- A gear for the fast end of a small gearmotor: it takes the drive from the motor's pinion and passes it on, slower.
- Datum: its own axis, z along it.
- Turns on a fixed steel pin, 2 mm in diameter, between thrust faces of 4.2 mm diameter at z = -3.2 and z = 10.0.
- Driven by a 15-tooth pinion, module 0.5, profile shift +0.3, 18.0 mm away, z = 6.9 to 9.8.
- Drives a 44-tooth wheel, module 0.6, profile shift -0.3, 18.0 mm away on another side, z = 3.4 to 6.4.
- The motor's can, 24 mm in diameter, shares the pinion's axis and reaches up to z = 5.5.
- Torque at stall 0.033 N m; about 2,000 rpm in use, greased, indoors.
- 40,000 a year.

The centre distances settle the teeth: 2 x 18 / 0.5 - 15 = 57 for the wheel, and 2 x 18 / 0.6 - 44 = 16 for the pinion. The can's edge is only 6 mm from this axis, and the pinion's tips, at 5.6 mm, just clear it.

I mould both gears as one piece in acetal, which runs on steel with little grease. At stall the pinion carries 0.033 / 0.0048 = 6.9 N. Over 3 mm of shared face that is about 13 MPa with a form factor of 0.3.

The wheel is 2.9 mm wide, and a 1.3 mm deep ring pocket leaves a 1.6 mm web inside a 1.7 mm rim, so these two cool alike. The pinion is about 3.2 mm thick from bore to tooth root and cools last, so the gates sit on the hub above it and feed it as it shrinks. A 4.8 mm sleeve reaches down to z = -3, which gives 12.8 mm of length on the pin to resist tilting, and 0.2 mm of play at each end. The bore is 2.2 mm in the middle and opens slightly toward both ends for draft.

The model, in CadQuery:

```python
"""First gear."""

import math
import cadquery as cq

DRAFT = 0.6
OUTPUT_TEETH, IDLER_TEETH = 22, 26
THIRD_TEETH, SECOND_TEETH, FIRST_TEETH, MOTOR_TEETH = (29, 11), (44, 13), (57, 16), 15  # wheel, pinion
TRAIN = [(0.8, OUTPUT_TEETH, IDLER_TEETH, 5), (0.8, IDLER_TEETH, THIRD_TEETH[1], 10), (0.8, THIRD_TEETH[0], SECOND_TEETH[1], 25),
         (0.6, SECOND_TEETH[0], FIRST_TEETH[1], 55), (0.5, FIRST_TEETH[0], MOTOR_TEETH, -10)]
GEAR_SPANS = [(-2.9, 2.9), (-7.2, 2.9), (-7.2, 6.4), (-3, 9.8)]  # idler, third, second and first gear along their pins
GEAR_BORE = 2.2
SHIFT = 0.3
GEAR_HUB = 7.2  # wide enough for the gates to lie outside the 4.2 mm thrust faces


def polar(radius, degrees):
    return (radius * math.cos(math.radians(degrees)), radius * math.sin(math.radians(degrees)))


def lean(height):
    """How far a drafted wall moves over that height."""
    return height * math.tan(math.radians(DRAFT))


def turned(profile):
    """A solid of revolution about z, from (radius, z) corners."""
    return cq.Workplane("XZ").polyline(profile).close().revolve(360, (0, 0), (0, 1))


def post(diameter, root, tip):
    """A drafted round post or core pin on the z axis, which has that diameter at its tip."""
    return turned([(0, root), (diameter / 2 + lean(abs(tip - root)), root), (diameter / 2, tip), (0, tip)])


PRESSURE = math.radians(20)


def teeth(module, count, shift=0.0, addendum=1.0, dedendum=1.2, backlash=0.09):
    """An involute outline with a tooth on +x; backlash is taken off each tooth, in modules."""
    pitch = module * count / 2
    base, tip, root = pitch * math.cos(PRESSURE), pitch + module * (addendum + shift), pitch - module * (dedendum - shift)
    involute = lambda angle: math.tan(angle) - angle
    at_pitch = (math.pi / 2 + 2 * shift * math.tan(PRESSURE) - backlash) / count
    half = lambda r: math.degrees(at_pitch + involute(PRESSURE) - involute(math.acos(min(base / r, 1))))
    start = max(base, root)
    radii = [start, start + 0.4 * (tip - start), tip]
    outline = cq.Workplane("XY").moveTo(*polar(start, -half(start)))
    for k in range(count):
        middle, next_one = k * 360 / count, (k + 1) * 360 / count
        rising, falling = ([polar(r, middle + side * half(r)) for r in radii] for side in (-1, 1))
        outline = outline.threePointArc(rising[1], rising[2]).lineTo(*falling[2]).threePointArc(falling[1], falling[0])
        if start - root > 0.05:
            outline = outline.lineTo(*polar(root, middle + half(start))).lineTo(*polar(root, next_one - half(start)))
        outline = outline.lineTo(*polar(start, next_one - half(start)))
    return outline.close()


def ring_pocket(inner, outer, mouth, floor):
    """A drafted ring-shaped pocket that cores a wheel out."""
    step = lean(abs(mouth - floor)) * 2
    return turned([(inner, mouth), (outer, mouth), (outer - step, floor), (inner + step, floor)])


def gear_bore(low, high):
    """Narrowest in the middle, where the mould's two core pins meet."""
    middle = (low + high) / 2
    return turned([(0, low), (GEAR_BORE / 2 + lean(middle - low), low), (GEAR_BORE / 2, middle - 1), (GEAR_BORE / 2, middle + 1), (GEAR_BORE / 2 + lean(high - middle), high), (0, high)])


FIRST_WHEEL = 2.9  # face width of the first gear's wheel and of the motor's pinion


def make_first_gear():
    low, high = GEAR_SPANS[3]
    wheel = teeth(TRAIN[4][0], FIRST_TEETH[0], -SHIFT).extrude(FIRST_WHEEL).translate((0, 0, high - FIRST_WHEEL))
    pinion = teeth(TRAIN[3][0], FIRST_TEETH[1], SHIFT).extrude(high - FIRST_WHEEL - 3).translate((0, 0, 3))
    return (
        wheel.union(pinion)
        .union(post(4.8, 3, low))
        .cut(ring_pocket(GEAR_HUB / 2, 11.8, high, high - 1.3))
        .cut(gear_bore(low, high))
    )


result = make_first_gear()
```
